This piece carries current between the two wires of a rail-mounted terminal: 76 A steadily, 1.92 kA for one second. Datum is the middle of its underside, x along, y toward the housing's back wall, z up.

Wires up to 16 mm² come down near x = ±30 and are pulled against its outward faces at x = ±27.1, between z = 17 and 20.5. A clamp spring 10.2 mm wide drops over each end; its 7.5 mm window must pass above z = 20, where its side straps slide. The back wall is at y = 5.3, the open side at y = -5.9, the roof at z = 27.7. Plastic ribs grip the base at x = ±15.3. At each end a key, 3 mm high about z = 14.7, reaches in 1.8 mm from the back wall against a 100 N wire pull. Jumpers need 3.8 x 3 mm holes at x = -7 and -1.6. Test plugs, 2.3 mm, descend at x = ±22 and must touch it. Yearly need: 500,000.

The section should at least match the wire, so I take ETP copper strip, 1.6 x 10.6 mm, or 17 mm². Beside a jumper hole 12.2 mm² is left, over only 3.8 mm of length.

A flat U puts an upright against each wire. Above z = 20 it narrows to 7 mm, which leaves 0.25 mm each side in the spring's window, and the shoulders carry the straps. The tip bends inward by 45 degrees and tapers to 5 mm. It steers the strands outside the bar and reaches x = 22.5, into the test plug's path.

Five grooves, 0.2 mm deep, cross each wire face to hold the strands. A notch 3.4 mm high and 1.9 mm deep takes the key with 0.2 mm of play above and below. Small serrations under the base let the ribs bed in.

The blank is stamped from strip of its own width and bent with 1.3 mm inside radii. Tinning comes after forming, so the cut edges are covered too.

The part in CadQuery (millimetres):

```python
"""Current bar. Origin: the middle of the underside."""

import cadquery as cq
import math

WIDTH = 12.2
DEEP = WIDTH - 1
WIRE_DEEP = 9.8
BAR_T, BAR_W, BAR_X, BAR_Z = 1.6, 10.6, 27.1, 17.3  # x: the wire faces; z: the underside's height above the terminal's feet, from which KEY_Z counts too
BAR_R = 1.3  # inside radius
BAR_RISE, BAR_SHOULDER, NECK_W = 22.4, 20, 7  # the spring's side straps slide on the shoulders, which lead its tail into its slot
TIP_ANGLE, TIP_L, TIP_W = 45, 3.7, 5
GROOVE_W, GROOVE_DEEP, GROOVE_PITCH, GROOVES = 0.3, 0.2, 0.7, 5
GROOVE_Z = [17.4 + k * GROOVE_PITCH for k in range(GROOVES)]  # the upper two face the crosspiece on thin wires
KEY_Z = 32
KEY_H = 3
KEY_NOSE = 0.4
NOTCH_H, NOTCH_DEEP = KEY_H + 0.4, DEEP - WIRE_DEEP + KEY_NOSE + 0.1
SERRATION_L, SERRATION_Y = 4, (-3, 0, 3)  # coined under the base; the housing's ribs bed into them
JUMPER_X, JUMPER_PITCH = -4.3, 5.4
JUMPERS = [JUMPER_X - JUMPER_PITCH / 2, JUMPER_X + JUMPER_PITCH / 2]
JUMPER_HOLE = (3.8, 3, 0.5)  # length, width and corner, for a plug of two legs that spring apart along the bar
PINCH_X = 15.3

radius = BAR_R + BAR_T / 2
bend_x = BAR_X - BAR_T - BAR_R
bar = (
    cq.Workplane("XZ")
    .moveTo(0, 0)
    .lineTo(bend_x, 0)
    .tangentArcPoint((BAR_X, BAR_T + BAR_R), relative=False)
    .lineTo(BAR_X, BAR_SHOULDER)
    .lineTo(BAR_X - BAR_T, BAR_SHOULDER)
    .lineTo(BAR_X - BAR_T, BAR_T + BAR_R)
    .tangentArcPoint((bend_x, BAR_T), relative=False)
    .lineTo(0, BAR_T)
    .close()
    .extrude(BAR_W / 2, both=True)
)

# Neck for the spring's window, and the tapered tip that leads the wire in
neck = (
    cq.Workplane("XY", origin=(BAR_X - BAR_T / 2, 0, BAR_SHOULDER))
    .rect(BAR_T, NECK_W)
    .extrude(BAR_RISE - BAR_SHOULDER)
)
knee = (
    cq.Workplane("XY", origin=(bend_x, 0, BAR_RISE))
    .moveTo(radius, 0)
    .rect(BAR_T, NECK_W)
    .revolve(TIP_ANGLE, (0, 0, 0), (0, -1, 0))
)
c, s = math.cos(math.radians(TIP_ANGLE)), math.sin(math.radians(TIP_ANGLE))
tip = (
    cq.Workplane(
        cq.Plane(
            origin=(bend_x + radius * c, 0, BAR_RISE + radius * s),
            xDir=(c, 0, s),
            normal=(-s, 0, c),
        )
    )
    .rect(BAR_T, NECK_W)
    .workplane(offset=TIP_L)
    .rect(BAR_T, TIP_W)
    .loft(ruled=True)
)
bar = bar.union(neck).union(knee).union(tip)

# Grooves that bite the strands
grooves = (
    cq.Workplane("XY")
    .pushPoints([(BAR_X, 0, z) for z in GROOVE_Z])
    .box(2 * GROOVE_DEEP, NECK_W, GROOVE_W)
)
serrations = (
    cq.Workplane("XY")
    .pushPoints([(PINCH_X, y) for y in SERRATION_Y])
    .box(SERRATION_L, GROOVE_W, 2 * GROOVE_DEEP)
)
notch = cq.Workplane(
    "XY", origin=(BAR_X - BAR_T / 2, BAR_W / 2, KEY_Z - BAR_Z)
).box(BAR_T, 2 * NOTCH_DEEP, NOTCH_H)
bar = bar.cut(grooves).cut(serrations).cut(notch)
bar = bar.mirror("YZ", union=True)

length, width, corner = JUMPER_HOLE
jumper_holes = (
    cq.Workplane("XY")
    .pushPoints([(x, 0) for x in JUMPERS])
    .rect(length, width)
    .extrude(BAR_T)
    .edges("|Z")
    .fillet(corner)
)

result = bar.cut(jumper_holes)
```
